Please design the rear cover of a walking toy's body. Datum: middle of the hip axis; x sideways, y backward, z up, in mm.

- Front shell: 0.3 thick, ends at y 1.5. Half width there: 43.5 at z 5, 39.5 at z 37, 46 at z 70, 34 at z 96. It has four slots, 4.9 × 0.7, at y -4.4 to -3.7: on the shoulders at x ±33, on the flanks at z 47.
- Two tapped M2.5 holes at x ±15, z 33, in a plate with its face at y 27.9.
- Switch, 21.5 × 7.5, centred on z 0, face at y 35.8.
- Head's neck groove: 34 diameter, centred on y -1.5, z 96.6 to 98.1.
- Shoulder hubs: 14 diameter, z 72.5.
- Legs at x ±23.5, 29 wide and 46 deep at z -17, swinging 7° each way. Down the middle of each leg's front and back runs a seam, 0.9 wide, that stands out 1.3 more. No gap there may admit a 5 mm rod.

Children handle it. 50,000 a year.

The cover is a large, shallow, doubly curved skin, so I draw it from 0.3 mm DC01 sheet, then trim, pierce and lacquer it.

It starts at y -1.5 and so laps the front shell by 3 mm, outside it, with 0.2 mm of play. The rim flares by another 0.3 mm to lead the front shell in. Four tabs, 4.5 mm wide, are punched inward into the slots and hold the shoulders and flanks.

Two flat seats are sunk to y 28.2. Less the sheet, their inside is at 27.9, so the screws clamp metal to metal. The switch gets a hole of 22.1 × 8.1 mm, the hubs 0.4 mm all round, and the neck a 34.7 mm opening shared with the front shell.

The leg openings are 2.65 mm longer than the leg at each end, with a notch 3 mm wide for its seam. With the swing, the gap stays between about 0.3 and 4.8 mm. Edges are deburred, not hemmed.

The part in build123d (millimetres):

```python
"""Back shell."""

import math
from bisect import bisect
from functools import cache
from itertools import accumulate
from build123d import *

TIN = 0.3
LEG_X = 23.5
SHOULDER_Z = 72.5
NECK_Y, NECK_Z = -1.5, 97.5
NECK_GROOVE_R = 17
NECK_PLAY = 0.35
TORSO = [  # height, half width, depth of the chest, depth of the back
    (-18.5, 27, 17, 13), (-18, 32, 23, 19), (-16, 37.5, 30.5, 26), (-11, 41.5, 36, 31.5), (-4, 43, 38, 34), (5, 43.5, 38.5, 34),
    (17, 41.5, 38, 31.5), (28, 40, 38, 29), (37, 39.5, 38.5, 29), (47, 41.5, 39.5, 30), (57, 44.5, 40.5, 31.5), (68, 46, 40.5, 32.5),
    (79, 46, 38, 32), (87, 45.5, 34, 29.5), (93, 42, 29, 25.5), (96, 34, 25, 22), (NECK_Z, 23.5, 23, 20)]
TORSO_FULL = 3.2
PECTORAL = [(16, 67, 20, 1.5), (21, 68, 20, 1.5)]  # x, height, radius, relief
LAP, LAP_PLAY, LAP_FLARE, FLARE_L = 1.5, 0.2, 0.3, 7.5  # each shell runs so far past the middle; the back's rim flares, to lead the chest in
SHELL_TABS = [((33, 96.2), 90), ((41.5, 47), 0)]  # on each shoulder and flank: x and height, and the way out of the body
SHELL_TAB_W, SHELL_TAB_Y, SHELL_TAB_HOOK = 4.5, -4, 2.5  # the back's tabs are punched down into slots in the chest
SHOULDER_PLAY = 0.4  # round the arm hub, which comes to rest on the shells under a heavy load
LEG_HOLE_PLAY, LEG_HOLE_SWING, LEG_HOLE_TOP, SEAM_NOTCH_W = 1, 2.65, -7, 3  # the openings follow the legs, so that no gap admits a 5 mm rod
SCREW_X, SCREW_Z, SCREW_SEAT_Y, SCREW_SEAT_R = 15, 33, 28.2, 2.8
SCREW_HOLE = 2.9
ARM_SEAT_IN = 47.5
SEAM = 1.3
WAVE_D = 14
LEG_HALF_W, LEG_HALF_D, LEG_FLAT, LEG_TAPER = 14, 22.5, 16, 1.3  # at the hip pin
SWITCH_L = 21.5
SWITCH_H = 7.5
UP = (Align.CENTER, Align.CENTER, Align.MIN)


def polar(length, angle, start=(0, 0)):
    return start[0] + length * math.cos(math.radians(angle)), start[1] + length * math.sin(math.radians(angle))


def eased(rows, count, size=None):
    """Rows at even steps, on curves that pass through the given ones and never overshoot them."""
    steps = [math.dist(a[:size], b[:size]) for a, b in zip(rows, rows[1:])]
    rates = [[(v - u) / h for u, v in zip(a, b)] for a, b, h in zip(rows, rows[1:], steps)]
    slopes = [rates[0], *([2 * p * q / (p + q) if p * q > 0 else 0 for p, q in zip(a, b)] for a, b in zip(rates, rates[1:])), rates[-1]]
    run, out = [0, *accumulate(steps)], []
    for i in range(count):
        s = run[-1] * i / (count - 1)
        k = min(bisect(run, s), len(steps)) - 1
        t, h = (s - run[k]) / steps[k], steps[k]
        out.append([(1 + 2 * t) * (1 - t) ** 2 * a + t * (1 - t) ** 2 * h * p + t * t * (3 - 2 * t) * b + t * t * (t - 1) * h * q
                    for a, b, p, q in zip(rows[k], rows[k + 1], slopes[k], slopes[k + 1])])
    return out


def arch(half, high, full, count):
    """Points at even steps from (half, 0) over the crown toward (-half, 0). full: 2 an ellipse, 4 nearly square."""
    ways = [polar(1, k) for k in range(181)]
    fine = [(half * c * r, high * s * r) for c, s in ways for r in [(abs(c) ** full + abs(s) ** full) ** (-1 / full)]]
    return eased(fine, count + 1)[:-1]


def normal(rings, i, j):
    ring, before, after = rings[i], rings[max(i - 1, 0)], rings[min(i + 1, len(rings) - 1)]
    a = [q - p for p, q in zip(ring[j - 1], ring[(j + 1) % len(ring)])]
    b = [q - p for p, q in zip(before[j], after[j])]
    square = [a[k - 2] * b[k - 1] - a[k - 1] * b[k - 2] for k in range(3)]
    return [v / math.hypot(*square) for v in square]


def pushed(rings, by):
    """The skin moved outward: by a distance, or by a relief that is a function of the point."""
    return [[[p + n * far for far in [by(*point) if callable(by) else by] for p, n in zip(point, normal(rings, i, j))]
             for j, point in enumerate(ring)] for i, ring in enumerate(rings)]


def lofted(rings, start):
    """The solid in a skin, closed by flat ends. start: the point of each ring at which the loft closes."""
    rings = [[Vector(p) for p in ring[start:] + ring[:start]] for ring in rings]
    for end in (0, -1):
        ring = rings[end]
        middle = sum(ring, Vector()) / len(ring)
        square = sum(((a - middle).cross(b - middle) for a, b in zip(ring, ring[1:] + ring[:1])), Vector()).normalized()
        rings[end] = [p - square * (p - middle).dot(square) for p in ring]
    steps = list(range(len(rings[0]) + 1))
    return Solid.make_loft([Wire([Edge.make_spline(ring, periodic=True, parameters=steps)]) for ring in rings])


def nearest(line, u, v):
    """How far (u, v) is from a line of points, and the line's other values there."""
    best = (math.inf, ())
    for a, b in zip(line, line[1:] or line):
        du, dv = b[0] - a[0], b[1] - a[1]
        t = min(max(((u - a[0]) * du + (v - a[1]) * dv) / (du * du + dv * dv or 1), 0), 1)
        if (far := math.hypot(u - a[0] - t * du, v - a[1] - t * dv)) < best[0]:
            best = (far, [p + t * (q - p) for p, q in zip(a[2:], b[2:])])
    return best


def stroke(line, u, v):
    """The relief at (u, v) of a soft ridge or furrow along a line of (u, v, radius, relief)."""
    far, (radius, relief) = nearest(line, u, v)
    return relief * max(1 - (far / radius) ** 2, 0) ** 2


def ramp(t):
    t = min(max(t, 0), 1)
    return t * t * (3 - 2 * t)


@cache
def torso_body(offset, back):
    rings = [[(x, y, z) for x, y in arch(half, behind, TORSO_FULL, 28)] + [(-x, -y - stroke(PECTORAL, abs(x), z) * ramp(abs(x) / 16), z) for x, y in arch(half, ahead, TORSO_FULL, 28)]
             for z, half, ahead, behind in eased(TORSO, 48)]
    flare = lambda y, z: LAP_FLARE * min(max(1 - (y + LAP) / FLARE_L, 0), 2) ** 3 * ramp((NECK_Z - z) / 1.5) * ramp((z - TORSO[0][0]) / 2.5)
    return lofted(pushed(rings, lambda x, y, z: offset + back * flare(y, z)), 42 if back else 14)


@cache
def back_form(inset):
    with BuildPart() as form:
        add(torso_body(TIN + LAP_PLAY - inset, True))
        with Locations(Plane.ZX.offset(SCREW_SEAT_Y - inset)):  # flat seats for the screws
            with Locations((SCREW_Z, SCREW_X), (SCREW_Z, -SCREW_X)):
                Cone(SCREW_SEAT_R + 0.3 * inset, SCREW_SEAT_R + 4 + 0.3 * inset, 2.5, align=UP, mode=Mode.SUBTRACT)
    return form.part


def neck_hole():
    with BuildSketch(Plane.XY.offset(NECK_Z)) as hole:
        with Locations((0, NECK_Y)):
            Circle(NECK_GROOVE_R + NECK_PLAY)
    return hole.sketch


def shoulder_hole():
    with BuildSketch(Plane.YZ) as hole:
        with Locations((0, SHOULDER_Z)):
            Circle(WAVE_D / 2 + SHOULDER_PLAY)
    return hole.sketch


def leg_openings():
    half, deep = leg_size(TORSO[0][0])
    half, flat = half + LEG_HOLE_PLAY, LEG_FLAT + LEG_HOLE_SWING
    with BuildSketch(Plane.XY.offset(LEG_HOLE_TOP)) as holes:
        for x in (LEG_X, -LEG_X):
            with Locations((x, flat), (x, -flat)):
                Ellipse(half, deep - LEG_FLAT)
            with Locations((x, 0)):
                Rectangle(2 * half, 2 * flat)
                RectangleRounded(SEAM_NOTCH_W, 2 * (deep + LEG_HOLE_SWING + SEAM), 0.8)
    return holes.sketch


def torso_openings():
    """Neck, shoulders and legs: half of each opening lies in either shell."""
    with BuildPart() as cuts:
        extrude(neck_hole(), 4, both=True)
        extrude(shoulder_hole(), ARM_SEAT_IN + 5, both=True)
        extrude(leg_openings(), -15)
    return cuts.part


def at_shell_tabs(wide, y0, y1, inward):
    """A block at each of the four tabs, from outside the body to a depth under the chest's skin."""
    with BuildPart() as blocks:
        for (x, z), way in SHELL_TABS:
            for side in (1, -1):
                out, up = polar(1, way)
                with Locations(Plane((side * x, (y0 + y1) / 2, z), (0, 1, 0), (side * out, 0, up)).offset(-inward)):
                    Box(abs(y1 - y0), wide, inward + 4, align=UP)
    return blocks.part


def back_holes():
    with BuildSketch(Plane.ZX) as holes:
        with Locations((SCREW_Z, SCREW_X), (SCREW_Z, -SCREW_X)):
            Circle(SCREW_HOLE / 2)
        RectangleRounded(SWITCH_H + 0.6, SWITCH_L + 0.6, 0.3)
    return holes.sketch


def shell_tabs(fitted):
    return at_shell_tabs(SHELL_TAB_W, SHELL_TAB_Y - SHELL_TAB_HOOK * (not fitted), 0, SHELL_TAB_HOOK)


def leg_size(z):
    grow = -z * math.tan(math.radians(LEG_TAPER))
    return LEG_HALF_W + grow, LEG_HALF_D + grow


fitted = True

with BuildPart() as room:
    add(back_form(TIN))
    if fitted:
        add(at_shell_tabs(SHELL_TAB_W + 1, SHELL_TAB_Y - 1, SHELL_TAB_Y + TIN, SHELL_TAB_HOOK - 1), mode=Mode.SUBTRACT)
with BuildPart() as trim:
    with Locations((0, -LAP, NECK_Z / 2)):
        Box(4 * ARM_SEAT_IN, ARM_SEAT_IN, 2 * NECK_Z, align=(Align.CENTER, Align.MIN, Align.CENTER))
    add(shell_tabs(fitted))
with BuildPart() as shell:
    add(back_form(0))
    add(room.part, mode=Mode.SUBTRACT)
    add(trim.part, mode=Mode.INTERSECT)
    add(torso_openings(), mode=Mode.SUBTRACT)
    extrude(back_holes(), 45, mode=Mode.SUBTRACT)

result = shell.part
```
